A toy's lithium cell lies in a bay that opens downward, and this part shuts it. Datum: body centre, on the table where the toy stands; z is up.

- Cell: 32 x 20.5 x 7.5 mm, 7.4 g, centred at x = 0.3, underside at z = 3.3, with foam pressing on it from above.
- Belly: underside at z = 6.4, stepping up to 10.4 between x = 16.3 and 17.8, and ending at x = 22.0. Its corners follow circles of radius 28.3 mm about (±33.9, ±33.9); run flush with them.
- Bay's mouth in the belly: from x = -16.2 to 21.2, up to 21 mm wide about y = 0.
- Hinge: a fixed pin, 1.2 x 12 mm, along x at y = 14.8, z = 4.7; a lug fills its middle 6.2 mm.
- Screw at (2.8, -13.3): 1.7 x 8 mm, head 3.2 mm, necked to 1.1 mm above its last 3.6 mm. Undone, it must stay with this part.
- Opens past 90° and stops there.
- A hand leaning on the toy can press the underside on the table with up to 30 N.
- 100,000 a year.

Polypropylene takes knocks and lets a screw cut through a thin web without cracking, so the door is an injection moulded PP tray. Its floor is 1.3 mm thick and puts the cell at its height with the underside 2 mm off the table. The walls are 1 mm, with corners hollowed to run on from the belly.

The rim stays 0.6 mm below the belly. Two small rests and the screw's boss touch it instead, so a push from the table has defined seats along the screw's side. Along the other side the knuckles bear on the pin: of 30 N at mid-width it takes 30 x 13 / (13 + 14.8) = 14 N, or 7 N a knuckle. Acting 1.55 mm from the lug, that bends the steel pin to 64 MPa, which it bears easily. At the belly's step the wall rises to fill it.

Two knuckles, 2.7 mm long with a 1.45 mm bore, turn on the pin either side of the lug. Their heels meet the belly at 111° and stop the door. A beam along the floor spreads that load.

The screw's head sinks flush. It passes a 0.7 mm web with a 1.35 mm hole, smaller than the 1.7 mm thread: once driven through, the screw cannot fall out.

The part in CadQuery (millimetres):

```python
"""Battery door."""

import math

import cadquery as cq

ARM = 48
ROTORS = {"rear left": 45, "rear right": 135, "front right": 225, "front left": 315}
WALL = 0.7
DRAFT = math.tan(math.radians(1))
SEAM = 21.6
TUB_R, STEP_END, FLANK, TUB_CORNER = 28, 22.2, 23.7, 1
BELLY = 6.4
DOOR_WALL = 1
DOOR_FLOOR = 1.3
CELL = (32, 20.5, 7.5)
CELL_X = 0.3
CELL_PLAY = 0.5
BAY_START = CELL_X - (CELL[0] / 2 + CELL_PLAY)
STEP_X, STEP_RUN, STEP_TOP, DOOR_GAP = 16.3, 1.5, 10.4, 0.6
DOOR_HALF, DOOR_BOTTOM = 13.3, 2
DOOR_TOP, DOOR_END = BELLY - DOOR_GAP, BAY_START - 2
DOOR_RESTS = (-11, 11)
HINGE_Y, HINGE_Z, KNUCKLE_R, LUG_HALF, HEEL = 14.8, 4.7, 1.5, 3.1, 0.8
PIN_D = 1.2
PIN_LENGTH = 12
PIN_PLAY = 0.25
LOCK_AT, LOCK_BOSS, LOCK_WEB, LOCK_HOLE = (2.8, -DOOR_HALF), 4.9, 0.7, 1.35  # where the door's screw is held captive
DOOR_SCREW_D = 1.7
DOOR_SCREW_HEAD = 3.2
DOOR_SCREW_SEAT = 3.4
CELL_Z = DOOR_BOTTOM + DOOR_FLOOR


def turned(points):
    """A solid about z from (r, z) points."""
    return cq.Workplane("XZ").polyline(points).close().revolve(360, (0, 0, 0), (0, 1, 0))


def post(d, z0, z1, slope=DRAFT):
    """A round post that is d across at z0 and tapers toward z1."""
    return turned([(0, z0), (d / 2, z0), (d / 2 - slope * abs(z1 - z0), z1), (0, z1)])


def block(x0, x1, y0, y1, z0, z1, slope=DRAFT):
    """A block that has the given sides at z0 and tapers toward z1."""
    lean = slope * abs(z1 - z0)
    return (
        cq.Workplane("XY", origin=((x0 + x1) / 2, (y0 + y1) / 2, z0))
        .rect(x1 - x0, y1 - y0)
        .workplane(offset=z1 - z0)
        .rect(x1 - x0 - 2 * lean, y1 - y0 - 2 * lean)
        .loft(ruled=True)
    )


def slab(points, half, plane="XZ", offset=0):
    """An outline drawn out by half to each side of its plane."""
    return cq.Workplane(plane).workplane(offset=offset).polyline(points).close().extrude(half, both=True)


def between_rings(solid, radius, slope=DRAFT):
    """What is left of a solid outside four cones that have this radius at the seam and widen downward."""
    cone = post(2 * (radius + slope * SEAM), 0, SEAM + 2, slope).translate((ARM, 0, 0))
    for angle in ROTORS.values():
        solid = solid.cut(cone.rotate((0, 0, 0), (0, 0, 1), angle))
    return solid


def belly_block(inset, z0, z1):
    """The belly's four flat ends, from z1 down to z0."""
    inset += DRAFT * (SEAM - z1)
    return block(inset - FLANK, STEP_END - inset, inset - FLANK, FLANK - inset, z1, z0)


def screw_well(well, clear, bottom, seat, top):
    """Sinks a screw's head from below and passes its shank."""
    return turned([
        (0, bottom),
        (well / 2 + DRAFT * (seat - bottom), bottom),
        (well / 2, seat),
        (clear / 2 + DRAFT * (top - seat), seat),
        (clear / 2, top),
        (0, top),
    ])


def hinge_bore(d, length):
    return cq.Workplane("YZ", origin=(-length / 2, HINGE_Y, HINGE_Z)).circle(d / 2).extrude(length)


def door_side(z):
    return DOOR_HALF + DRAFT * (z - DOOR_TOP)


def door_tray(inset, top):
    half = door_side(top) - inset
    tray = between_rings(belly_block(inset, DOOR_BOTTOM + inset, top), TUB_R + inset)
    return tray.intersect(block(DOOR_END + inset, 30, -half, half, top, 0))


def over_door():
    """All that lies above the door's stepped rim."""
    x, rise = STEP_X + DOOR_GAP * 0.7, STEP_TOP - DOOR_GAP
    return slab([(-60, DOOR_TOP), (x, DOOR_TOP), (x + STEP_RUN, rise), (60, rise), (60, 40), (-60, 40)], 60)


def make_battery_door():
    door = (
        door_tray(0, STEP_TOP + 1)
        .edges()
        .filter(lambda e: e.BoundingBox().zlen > 5 and not DOOR_END + 1 < e.Center().x < STEP_END - 2)
        .fillet(TUB_CORNER)
    )
    door = door.cut(door_tray(DOOR_WALL, STEP_TOP + 2).intersect(block(-30, 30, -30, 30, CELL_Z, 20, 0)))
    door = door.union(hinge_beam()).cut(over_door())

    # Rests that meet the belly
    for rest in DOOR_RESTS:
        door = door.union(
            block(rest - 0.7, rest + 0.7, 0.05 - DOOR_HALF, DOOR_WALL - 0.05 - DOOR_HALF, DOOR_TOP - 0.1, BELLY)
        )

    # Knuckles, whose heels stop the open door
    wall, top, knuckle = DOOR_HALF - WALL / 2, HINGE_Z + KNUCKLE_R, PIN_LENGTH / 2 - LUG_HALF - 0.2
    section = [
        (wall, DOOR_BOTTOM),
        (HINGE_Y + HEEL, DOOR_BOTTOM),
        (HINGE_Y + KNUCKLE_R, HINGE_Z - 0.2),
        (HINGE_Y + KNUCKLE_R - 0.03, top - 0.1),
        (HINGE_Y - 0.8, top - 0.1),
        (wall, DOOR_TOP - 0.3),
    ]
    for way in (-1, 1):
        door = door.union(
            slab(section, knuckle / 2, "YZ", way * (PIN_LENGTH - knuckle) / 2)
            .edges("|X")
            .edges(">(0,1,1)")
            .fillet(1.4)
        )
    door = door.cut(hinge_bore(PIN_D + PIN_PLAY, PIN_LENGTH + 1))

    # The screw's boss bears on the belly. Its web is narrower than the thread, which backs into the room above it
    lock = (*LOCK_AT, 0)
    web_top = DOOR_SCREW_SEAT + LOCK_WEB
    return (
        door.union(post(LOCK_BOSS, DOOR_TOP, DOOR_BOTTOM).translate(lock))
        .union(post(LOCK_BOSS - 0.9, DOOR_TOP, BELLY).translate(lock))
        .cut(screw_well(DOOR_SCREW_HEAD + 0.2, LOCK_HOLE, DOOR_BOTTOM, DOOR_SCREW_SEAT, web_top).translate(lock))
        .cut(post(DOOR_SCREW_D + 0.7, BELLY, web_top).translate(lock))
    )


def hinge_beam():
    """Spreads the knuckles' load along the floor when the open door is pushed against its stop."""
    wall, face = DOOR_HALF - 0.4, DOOR_HALF - 1.8
    section = [
        (wall, CELL_Z - 0.2),
        (face - 1.1, CELL_Z - 0.2),
        (face, CELL_Z + 0.9),
        (face + 0.05, BELLY),
        (wall, BELLY),
    ]
    return slab(section, 20, "YZ").intersect(block(-PIN_LENGTH, PIN_LENGTH, 0, 20, DOOR_BOTTOM, 20))


result = make_battery_door()
```
